While a ratchet cutter's handle opens for its next stroke, this pawl keeps the blade from springing back. A thumb lifts it to free the blade. Datum: the blade's pivot; heights are from the housing wall.
- It turns on a 7.52 mm post at (−85, 18.5).
- Blade rim: 80 mm radius, 0.05 to 6.25 mm high, teeth 1.5° apart and 1.25 mm deep, flanks 18° off the radius. It pushes back, counterclockwise, with 5.9 kN, from the cable's 25 kN at 19 mm from the pivot.
- A spring coil, 9.8 mm across, sits on the post from 4.4 mm up. Its leg, 4.8 mm up, must press the pawl into the teeth.
- The cover's underside is 7.5 mm up, its top edge at y = 25; the thumb needs a hold beyond that.
- The wall has a 4.5 mm hole, 2.3 mm deep, at (−91.9, 11.3), to limit the swing.
- The handle's lock swings past behind the thumb's hold; its front is 0.15 mm up.
- Wet, gritty, gloved use; 10,000 a year.

Pawl, thumb lever and stop are one piece, metal injection moulded in 42CrMo4 and hardened to 52 HRC. Separate parts would need a joint inside a 7.5 mm gap.

The eye is 4.2 mm thick, so it ends just under the spring's coil, and has a 7.65 mm bore. It bears on the post with 5.9 kN / (4.2 × 7.5 mm²) = 187 MPa. Two teeth, 6.1 mm wide, meet the rim; their 18° flanks let the load pull the pawl in.

A 2.5 mm peg, 10 mm from the post's centre, stands in the wall's hole. The 2 mm of play there allows 11.5° of swing. Lifted 10°, the teeth stand about 1.3 mm clear of the rim. The peg's front end takes the spring's leg.

The lever reaches 24 mm above the post, about 17 mm past the cover, and has fine grooves across its curved end for a wet glove. Three pockets, 1.8 mm deep, thin it so that it sinters evenly.

The model, in CadQuery:

```python
"""Holding pawl. The origin is on the post's axis, 3.75 mm above the housing wall."""

from math import cos, degrees, radians, sin, sqrt, tan
import cadquery as cq


def polar(radius, angle):
    return cq.Vector(radius * cos(radians(angle)), radius * sin(radians(angle)))


MOULD_DRAFT = 1
RIM_R = 80
TEETH_W = 6.2
PITCH = 1.5
FIRST_GAP = 56.6
TOOTH_H, FLANK, RAMP, ROOT_R = 1.25, 18, 50, 0.2  # the pawls push on the flank and ride over the ramp
SEAT_D = 7.5
UPPER_SCREW = cq.Vector(-85, 18.5)
CHEEK_T, CHEEK_GAP = 2, 3.2
HANDLE_T = 2 * CHEEK_T + CHEEK_GAP
NOSE_W = TEETH_W - 0.1
HOLD_EYE, HOLD_EYE_T, HOLD_BORE, HOLD_TEETH, HOLD_GAP, HOLD_LASH = 5.8, 4.2, SEAT_D + 0.15, 2, FIRST_GAP + 68 * PITCH, 0.08
HOLD_TIP, HOLD_TILT = polar(RIM_R - TOOTH_H, HOLD_GAP - (HOLD_TEETH - 1) * PITCH), 1.5  # load tips the pawl back so far; both teeth then bear
LEVER = [(5, 3, 0), (6, 24, 0), (-5.8, 24, 0.8), (-5.2, 19.5, 6), (-1.4, 12, 15), (-0.5, 3, 0)]
THUMB_AT, THUMB_R, LEVER_FRONT = (-20, 5), 24.5, 2
LEVER_BACK = -3  # lets the lock pass behind it
POCKETS = [
    [(3.6, 6.5, 0.5), (3.5, 8.5, 0.5), (-0.1, 8.5, 0.5), (0.1, 6.5, 0.5)],
    [(3.4, 9.3, 0.5), (2.4, 13, 8), (0.2, 17, 0.5), (-3, 17, 0.5), (-0.9, 12.5, 8), (-0.2, 9.3, 0.5)],
    [(-0.2, 17.8, 0.5), (-4.9, 23.4, 0.5), (-4.5, 19.7, 2), (-3.4, 17.8, 0.5)],
]
POCKET_DEPTH, GROOVES, GROOVE_START, GROOVE_SPAN, GROOVE_DEPTH = 1.8, 14, 17, 31, 0.3
NOSE = [(3.8, 3, 0), (5.5, 0.5, 0), (10, 9.3, 0), (14, 9.3, 0), (14, 13.8, 0), (8, 13.8, 3), (3.8, 9, 0)]
PEG_AT = polar(10, 222)
PEG_D = 2.5
PEG_L = 2
OUT = HANDLE_T / 2


def outline(corners, z=0):
    """A closed wire at height z from corners (x, y, radius)."""
    points = [cq.Vector(x, y) for x, y, _ in corners]
    bends = []
    for i, (_, _, radius) in enumerate(corners):
        at = points[i]
        back = (points[i - 1] - at).normalized()
        onward = (points[(i + 1) % len(points)] - at).normalized()
        half = back.getAngle(onward) / 2
        reach = radius / tan(half)
        middle = at + (back + onward).normalized() * (radius / sin(half) - radius)
        bends.append((radius, at + back * reach, middle, at + onward * reach))

    start = bends[0][3]
    wire = cq.Workplane("XY", origin=(0, 0, z)).moveTo(start.x, start.y)
    for radius, begin, middle, end in bends[1:] + bends[:1]:
        wire = wire.lineTo(begin.x, begin.y)
        if radius:
            wire = wire.threePointArc((middle.x, middle.y), (end.x, end.y))
    return wire.close()


def drafted_lever(height):
    """The lever extruded up or down, narrowing as it goes; its thumb grooves widen."""
    thumb = cq.Workplane("XY", origin=(*THUMB_AT, 0)).circle(THUMB_R).extrude(height, taper=MOULD_DRAFT)
    groove_r = GROOVE_DEPTH + sqrt(2) * abs(height) * tan(radians(MOULD_DRAFT))
    grooves = (
        cq.Workplane("XY", origin=(*THUMB_AT, height))
        .polarArray(THUMB_R, GROOVE_START, GROOVE_SPAN / GROOVES, GROOVES, fill=False)
        .polygon(4, 2 * groove_r)
        .extrude(-height, taper=MOULD_DRAFT)
    )
    return outline(LEVER).extrude(height, taper=MOULD_DRAFT).intersect(thumb).cut(grooves)


def toothed(first, count, root_r=ROOT_R):
    """Corners along the rim's teeth, from the gap at that angle on; the steep flanks face the pawls."""
    before, after = (degrees(TOOTH_H * tan(radians(a)) / RIM_R) for a in (FLANK, RAMP))
    gap = [(RIM_R, -before, 0), (RIM_R - TOOTH_H, 0, root_r), (RIM_R, after, 0)]
    return [(*polar(r, first + k * PITCH + a).toTuple()[:2], round_) for k in range(count) for r, a, round_ in gap]


def rim_under(first, count):
    """The piece of rim that the holding pawl's teeth fit into."""
    low, high = first - 3 * PITCH, first + (count + 3) * PITCH
    ends = [(*polar(r, a).toTuple()[:2], 0) for r, a in ((RIM_R + 0.3, high), (70, high), (70, low), (RIM_R + 0.3, low))]
    return outline([*toothed(first, count, ROOT_R + 0.05), *ends], -OUT).extrude(NOSE_W)


nose = outline(NOSE, -OUT).extrude(NOSE_W)
for lash in 0, HOLD_LASH:
    rim = rim_under(HOLD_GAP + lash - (HOLD_TEETH - 1) * PITCH, HOLD_TEETH)
    nose = nose.cut(rim.rotate(HOLD_TIP, HOLD_TIP + cq.Vector(0, 0, 1), -HOLD_TILT).translate(UPPER_SCREW * -1))

eye = (
    cq.Workplane("XY", origin=(0, 0, -OUT))
    .circle(HOLD_EYE)
    .extrude(HOLD_EYE_T)
    .union(
        cq.Workplane("XY", origin=(PEG_AT.x / 2, PEG_AT.y / 2, -OUT))
        .slot2D(PEG_AT.Length + PEG_D + 2, PEG_D + 2, 222)
        .extrude(HOLD_EYE_T)
    )
    .edges("|Z")
    .filter(lambda e: (e.Center() - PEG_AT * 0.5).Length < 3)
    .fillet(1.5)
    .cut(cq.Workplane("XY", origin=(0, 0, -OUT)).circle(HOLD_BORE / 2).extrude(HOLD_EYE_T))
)

# Runs in the wall at its back end, and takes a leg of the pawl spring at its front end.
peg = cq.Workplane("XY", origin=(PEG_AT.x, PEG_AT.y, -OUT - PEG_L)).circle(PEG_D / 2).extrude(HANDLE_T + PEG_L)

pawl = (
    drafted_lever(LEVER_FRONT)
    .union(drafted_lever(LEVER_BACK))
    .union(nose)
    .cut(cq.Workplane("XY", origin=(0, 0, -OUT)).circle(HOLD_EYE - 0.5).extrude(HANDLE_T))
    .union(eye)
)
for pocket in POCKETS:
    pawl = pawl.cut(outline(pocket, LEVER_FRONT - POCKET_DEPTH).extrude(HANDLE_T))

result = pawl.union(peg)
```
